When the back of an adjustable bed rises, the loose 200 mm mattress tends to slide off the foot, and a removable stop must hold it there. Heights here run from the axis of the foot section's end tube, which is 20 mm wide and 30 mm high; distances run from that tube's outer face. Two lugs inside the tube, 190 mm either side of the middle, each have a pair of upright 6.6 mm holes, 44 mm inboard, between 6.5 mm above and 12.5 mm below the axis. The slats' crowns are 60 mm up. Allow for a push of 100 N at the top of the stop. It is handled when bedding is changed, and 4000 are needed a year.

One bent rod can plug into both lugs and form the stop, with no welds or loose fasteners. The 6.6 mm holes take 6 mm rod with its paint. Each end stands upright through both holes of its lug and shows 5.5 mm below. From there the rod rises, runs out over the tube, on which it rests, and turns up just outside it.

The top bar is 108 mm up, so it meets the mattress about 50 mm above the slats. The push bends each end most where it enters its lug: 50 N x 101 mm on 21 mm³ is about 240 MPa. That is above the yield of plain S235, so the rod is cold-drawn C45.

All bends have a 9 mm centreline radius, which is one rod diameter inside, so a CNC wire bender makes the piece with one tool. It is powder coated by itself.

CAD program (CadQuery, mm):

```python
"""Retainer."""

import cadquery as cq

DECK_H = 30
ROD_D = 6
ROD_R = 9
RETAINER_W, RETAINER_H, RETAINER_OUT, RETAINER_PIN = 380, 108, 6, -44 - 18j


def xz(point):
    return point.real, point.imag


def retainer_path():
    """Up out of a lug, over the foot section's end tube, on which it bears, and across to the other lug."""
    (x, z), over = xz(RETAINER_PIN), (DECK_H + ROD_D) / 2
    half = [(x, z), (x, over), (RETAINER_OUT, over), (RETAINER_OUT, RETAINER_H)]
    return [(x, side * RETAINER_W / 2, z) for side in (1, -1) for x, z in half[::side]]


path = cq.Wire.makePolygon(retainer_path()).fillet(ROD_R)

result = cq.Workplane("XY", origin=retainer_path()[0]).circle(ROD_D / 2).sweep(path)
```
